This part swings ±130° in a robot's fork and holds two reducers. Datum: wrist centre, bend axis along x.

The fork is 91 wide, its floor 124 behind the axis. Left: a 70 x 86 x 8 bearing ends flush at x = −44. Inside it a 70 mm reducer ring seats at x = −19.5, on six M3 on 62. Right: a 30 x 42 x 7 bearing, flush at x = 44, admits a shaft cartridge with a 27 mm nose.

Forward at 62.5 sits the second reducer: 70 ring, 53 spigot, six M3 on 62. Its 86 mm housing uses six M3 on 78. Behind it a cartridge seats at 54: 52 flange, four M4 on 43, 34 barrel reaching back to 44.5, a 30 mm step to 28, then a 27 mm nose to 20. Mitre gears, 26 across, mesh at the centre.

Grease must pass from the left reducer to the gears and out at the top. For zeroing, a 5 mm gauge pin comes through the fork's right side, 30 above the axis. The load is 180 N, 192 ahead of the axis. We make 300 a year.

Everything here depends on bores that meet squarely at one point. One casting holds them all, where a bolted housing would add joints to align. I chose A356, sand cast solid without a core, because machining removes the inside anyway.

The width is 88, which leaves 1.5 mm each side in the fork. The left drum is about 92 high, which leaves 3 mm of wall above and below the 86 mm bearing and 5 behind it. The right side steps down to 74, and the front flares to 86 to match the housing.

A sideways load of 180 N at 192 mm is 35 N m. Over bearings 80 apart that is about 430 N on each. Their outer rings press into bores 0.02 undersize.

A 4.5 mm wall separates the left reducer from the gears, and a 9 mm hole in it passes the grease. Beside the forward cartridge's 34 mm bore the wall thins to 2.5 mm, with grease on both sides. A threaded port on top lets the old grease out. A 5 mm blind hole in the right face takes a gauge pin for zeroing.

The part in build123d (millimetres):

```python
"""Wrist body."""

import functools
import math
from typing import NamedTuple
from build123d import *

class Bolts(NamedTuple):
    """A ring of like screws."""
    m: int
    length: int
    pcd: float
    count: int
    start: float = 0

    def on(self, plane):
        return [plane.location * Rot(0, 0, self.start + 360 * k / self.count) * Pos(self.pcd / 2, 0) for k in range(self.count)]


DRAFT = math.tan(math.radians(1.3))
STOCK = 3  # left on cast faces that are machined
TIGHT, SMALL_TIGHT = 0.02, 0.012  # a bearing's seat is so much smaller than its outer ring; that of one under 30
SHIM_T = 0.5
LEAD = 0.5  # chamfer at the mouth of a seat
BLEND = 4  # radius of cast corners
ZERO_PIN, ZERO_DEPTH = 5, 8  # with an axis at 0, a gauge pin passes two reamed holes across its joint, and the encoder is set
FLAT_D, FLAT_W, FLAT_L, FLAT_SPIGOT, FLAT_BOLTS = 70, 8, 18, (53, 1.5), Bolts(3, 10, 62, 6, 30)  # short cup strain wave set, size 20: its ring, and its length
HUB_BEARING = (30, 42, 7)
BEND_BEARING = (70, 86, 8)
AIR_THREAD = 9.73  # G1/8
FORE_HALF = 54
CARTRIDGE_STEPS = [(27, 20), (30, 28), (34, 44 + SHIM_T)]
CARTRIDGE_BOLTS = Bolts(4, 12, 43, 4, 45)
J5_CUP_RECESS = 1.5
J5_ZERO_R = 30
WRIST_D, WRIST_HALF, WRIST_STEP, WRIST_HUB_D = 96, 44, 4, 74
SNOUT_D, SNOUT_Y = 86, (46, 62.5)
WRIST_PLUG_AT = (-10, -39, 40)
J6_BOLTS = Bolts(3, 45, 78, 6, 0)
X, Y, Z = Vector(1, 0, 0), Vector(0, 1, 0), Vector(0, 0, 1)
CUT = Mode.SUBTRACT
PITCH = {3: 0.5, 4: 0.7, 5: 0.8, 6: 1, 8: 1.25, AIR_THREAD: 0.907, 10: 1.5, 12: 1.75, 16: 2}
TAP_DRILL = {3: 2.5, 4: 3.3, 5: 4.2, 6: 5, 8: 6.8, AIR_THREAD: 8.8, 10: 8.5, 12: 10.2, 16: 14}
POINT = math.tan(math.radians(31))  # a 118 degree drill's point, per mm of radius


def seat(x, y, z, normal=Z):
    """A face at a point; its z is the normal, its x lies along the link's x (or y, if the normal does)."""
    return Plane((x, y, z), x_dir=Y if abs(normal.X) > 0.9 else X, z_dir=normal)


def corner_points(corners, inset=0):
    """A closed, anticlockwise outline of (u, v, radius) corners, moved in by inset: (start, middle, end) of each corner."""
    points, out = [Vector(*c[:2]) for c in corners], []
    for k, here in enumerate(points):
        come, go = (here - points[k - 1]).normalized(), (points[(k + 1) % len(points)] - here).normalized()
        bend = math.atan2(come.cross(go).Z, come.dot(go))
        inward = (Z.cross(come) + Z.cross(go)).normalized()
        tip = here + inward * (inset / math.cos(bend / 2))
        radius = corners[k][2] if len(corners[k]) > 2 else 0
        radius = radius and max(radius - math.copysign(1, bend) * inset, 1)
        leg = radius * math.tan(abs(bend) / 2)
        out.append((tip - come * leg, tip + inward * math.copysign(radius / math.cos(bend / 2) - radius, bend), tip + go * leg))
    return out


def outline(corners, inset=0):
    turns, edges = corner_points(corners, inset), []
    for k, (start, middle, end) in enumerate(turns):
        if (start - turns[k - 1][2]).length > 1e-5:
            edges.append(Edge.make_line(turns[k - 1][2], start))
        if (end - start).length > 1e-5:
            edges.append(Edge.make_three_point_arc(start, middle, end))
    return Wire(edges)


def oblong(u0, u1, v0, v1, radius=0):
    return [(u0, v0, radius), (u1, v0, radius), (u1, v1, radius), (u0, v1, radius)]


def slab(plane, corners, w0, w1, inset=0):
    """An outline extruded square from w0 to w1 along the plane's normal."""
    return Solid.extrude(plane.offset(w0) * Face(outline(corners, inset)), plane.z_dir * (w1 - w0))


def lofted(plane, corners, levels, edge=(0, 0)):
    """An outline lofted through (height, inset) levels, its two end faces rounded by edge."""
    solid = Solid.make_loft([plane.offset(w) * outline(corners, inset) for w, inset in levels], ruled=True)
    for radius, (w, _) in zip(edge, (levels[0], levels[-1])):
        if radius:
            solid = solid.fillet(radius, [e for e in solid.edges() if all(abs(plane.to_local_coords(e @ t).Z - w) < 1e-4 for t in (0, 0.5, 1))])
    return solid


def drafted(plane, corners, w0, w1, edge=(0, 0), inset=0, parting=0):
    """An outline from w0 to w1 that narrows by the foundry's draft away from the parting."""
    heights = [w0, parting, w1] if w0 < parting < w1 else [w0, w1]
    return lofted(plane, corners, [(w, inset + abs(w - parting) * DRAFT) for w in heights], edge)


def broken(profile):
    """A turned profile of (diameter, z, chamfer) as (radius, z) points, with its chamfers cut."""
    points, out = [Vector(p[0] / 2, p[1]) for p in profile], []
    for k, (here, row) in enumerate(zip(points, profile)):
        size = row[2] if len(row) > 2 else 0
        out += [here + (other - here).normalized() * size for other in (points[k - 1], points[(k + 1) % len(points)])] if size else [here]
    return [(p.X, p.Y) for p in out]


def turned(profile, plane=Plane.XY):
    """A profile of (diameter, z, chamfer) revolved about the plane's normal."""
    section = Face(Wire.make_polygon([(r, 0, z) for r, z in broken(profile)]))
    return plane * Solid.revolve(section, 360, Axis.Z)


def swelled(profile, plane=Plane.XY):
    """A cast profile of (diameter, z, fillet) revolved about the plane's normal."""
    return plane * Solid.revolve(Plane.XZ * Face(outline([(p[0] / 2, *p[1:]) for p in profile])), 360, Axis.Z)


def rod(plane, d, w0, w1):
    return Solid.make_cylinder(d / 2, abs(w1 - w0), plane.offset(min(w0, w1)))


def spots(plane, points):
    return [plane.location * Pos(*p) for p in points]


def cut_at(places, tool):
    add([place * tool for place in places], mode=CUT)


def tapped(places, m, depth, through=False):
    """Threads at their major diameter; a blind one ends in its tap drill."""
    core, floor = TAP_DRILL[m], -depth - 2 * PITCH[m]
    end = [(0, -depth)] if through else [(core, -depth), (core, floor), (0, floor - POINT * core / 2)]
    cut_at(places, turned([(0, 0), (m, 0), (m, -depth), *end]))


def drilled(places, d, depth, blind=False):
    cut_at(places, turned([(0, 0), (d, 0), (d, -depth), (0, -depth - blind * POINT * d / 2)]))


class Bore(NamedTuple):
    """A machined round recess: its floor lies depth under the plane; the cut begins above it."""
    plane: Plane
    d: float
    depth: float
    above: float = 0
    lead: float = 0
    fit: bool = False


def bored(bores):
    for b in bores:
        mouth = [(b.d + 2 * b.lead, 0), (b.d, -b.lead)] if b.lead else [(b.d, b.above)]
        add(turned([(0, mouth[0][1]), *mouth, (b.d, -b.depth), (0, -b.depth)], b.plane), mode=CUT)


def housing_d(bearing):
    return bearing[1] - (TIGHT if bearing[1] > 30 else SMALL_TIGHT)


def grease_way(reach, m=6, thread=8.5):
    """A port, drilled on into the grease chamber."""
    return turned([(0, 0), (m, 0), (m, -thread), (TAP_DRILL[m], -thread), (TAP_DRILL[m], -reach), (0, -reach - POINT * TAP_DRILL[m] / 2)])


SIDEWAYS, ENDWAYS = Plane.YZ, Plane.XZ  # outlines in (y, z) along +x, and in (x, z) along -y


def across(y, x=0, z=0, normal=Y):
    return seat(x, y, z, normal)


WRIST_LEFT, WRIST_RIGHT, SNOUT = seat(-WRIST_HALF, 0, 0, -X), seat(WRIST_HALF, 0, 0, X), across(-SNOUT_Y[1], normal=-Y)
J5_RING_X = WRIST_HALF - BEND_BEARING[2]  # from the centre leftward to the left bearing's inner face
J5_SET_AT = J5_RING_X + J5_CUP_RECESS - FLAT_L  # from the centre leftward to the seat of the left (J5) reducer's ring
J5_FLOOR, WRIST_OUTLET = WRIST_LEFT.offset(J5_SET_AT - WRIST_HALF), seat(*WRIST_PLUG_AT)
J6_CARTRIDGE_SEAT = across(-FORE_HALF, normal=-Y)
WRIST_BORES = [Bore(WRIST_LEFT, housing_d(BEND_BEARING), BEND_BEARING[2], lead=LEAD, fit=True),
               Bore(WRIST_LEFT.offset(-BEND_BEARING[2]), BEND_BEARING[1] - 4, FLAT_W + 3),
               Bore(WRIST_LEFT.offset(-BEND_BEARING[2] - FLAT_W - 3), FLAT_D, J5_RING_X - FLAT_W - 3 - J5_SET_AT, lead=LEAD, fit=True),
               Bore(WRIST_RIGHT, housing_d(HUB_BEARING), HUB_BEARING[2], lead=LEAD, fit=True),
               Bore(WRIST_RIGHT.offset(-HUB_BEARING[2]), HUB_BEARING[1] - 3.5, 1), Bore(WRIST_RIGHT.offset(-HUB_BEARING[2] - 1), 31, WRIST_HALF + 7),
               Bore(SNOUT, FLAT_SPIGOT[0], SNOUT_Y[1] - FORE_HALF, lead=LEAD, fit=True),
               Bore(J6_CARTRIDGE_SEAT, CARTRIDGE_STEPS[2][0], 28, lead=LEAD, fit=True), Bore(J6_CARTRIDGE_SEAT.offset(-28), 30.5, FORE_HALF - 28), Bore(WRIST_OUTLET, 11, 0, STOCK)]
WRIST_SIDE = [(-SNOUT_Y[0] - 6, -40), (WRIST_D / 2, -WRIST_D / 2 - 4, 46), (WRIST_D / 2, WRIST_D / 2 + 4, 46), (-SNOUT_Y[0] - 6, 40)]


@functools.cache
def wrist_form():
    with BuildPart() as form:
        add(slab(SIDEWAYS, WRIST_SIDE, -WRIST_HALF - STOCK, WRIST_STEP + 0.1))
        fillet(form.faces().sort_by(Axis.X)[-1].edges(), BLEND + 1)
        add(drafted(Plane.XY, oblong(-WRIST_HALF - STOCK, WRIST_STEP, -SNOUT_Y[0] - 5, WRIST_D), -WRIST_D, WRIST_D), mode=Mode.INTERSECT)
        add(rod(SIDEWAYS, WRIST_HUB_D, 0, WRIST_D))
        add(swelled([(0, 0), (60, 0), (60, SNOUT_Y[0] - 1, 3), (SNOUT_D, SNOUT_Y[0], 3), (SNOUT_D, WRIST_D), (0, WRIST_D)], ENDWAYS))
        add(drafted(Plane.XY, oblong(-WRIST_D, WRIST_HALF + STOCK, -SNOUT_Y[1] - STOCK, WRIST_D), -WRIST_D, WRIST_D), mode=Mode.INTERSECT)
    return form.part


with BuildPart() as wrist:
    add(wrist_form())
    for face in (WRIST_LEFT, WRIST_RIGHT, SNOUT):
        split(bisect_by=face, keep=Keep.BOTTOM)
    bored(WRIST_BORES)
    tapped(FLAT_BOLTS.on(J5_FLOOR) + FLAT_BOLTS.on(SNOUT) + J6_BOLTS.on(SNOUT), 3, 7)
    tapped(CARTRIDGE_BOLTS.on(J6_CARTRIDGE_SEAT), 4, 9.5)
    drilled([J5_FLOOR.location], 9, 8)  # grease passes from the J5 reducer to the mitre gears, and leaves at the top
    cut_at([WRIST_OUTLET.location], grease_way(29))
    drilled(spots(WRIST_RIGHT, [(0, J5_ZERO_R)]), ZERO_PIN, ZERO_DEPTH, blind=True)

result = wrist.part
```
